In a 3.5 cc engine, the gap between piston and combustion chamber is set by a separate ring between the cylinder liner and the chamber insert. It also seals the chamber.

- Below: the liner's flat top, with a 16.03 mm bore. A locating notch cuts into its flange as far in as 10.8 mm from the axis.
- Above: the insert's flat face, round a 15.98 mm spigot that passes through the ring.
- The ring sets these faces 0.3 mm apart.
- It must not reach into the bore or over the notch.
- Gas at 60 bar, with four M3 screws clamping the stack.
- Owners change it to tune the engine, so it must be cheap to offer in other thicknesses.
- 5,000 a year.

Copper is soft enough to bed into both faces under the screws, and it carries heat from the liner to the insert. Stamping from 0.3 mm strip gives the thickness directly, with no machining. Another gap needs only another strip in the same tool.

The bore is 16.2 mm. That clears the 15.98 mm spigot by 0.11 mm all round and, with the ring centred, keeps the edge 0.085 mm back from the 16.03 mm cylinder bore. The outside is 21.2 mm, which ends 0.2 mm short of the notch, again with the ring centred.

Only the spigot locates the ring, and the spigot itself has 0.025 mm of play all round in the cylinder. The ring can therefore sit 0.11 + 0.025 = 0.135 mm off centre, which leaves 0.065 mm to the notch at worst. An outside of 21.6 mm would end exactly at the notch with the ring centred, and could reach 0.135 mm over it. At the bore, the edge can still overhang by 0.05 mm, whatever the ring's own bore. It then lies against the spigot, above the piston's reach, and touches nothing that moves.

The band is 2.5 mm wide, or 147 mm². The gas lifts the insert with about 6 x 206 = 1,240 N, and the screws' preload has to exceed that for the band to stay tight.

The part in CadQuery (millimetres):

```python
"""Head shim."""

import cadquery as cq

SHIM = 0.3
SHIM_D = (16.2, 21.2)  # the outside stays off the liner's notch even with the ring off centre

shim = (
    cq.Workplane("XY")
    .circle(SHIM_D[1] / 2)
    .circle(SHIM_D[0] / 2)
    .extrude(SHIM)
)

result = shim
```
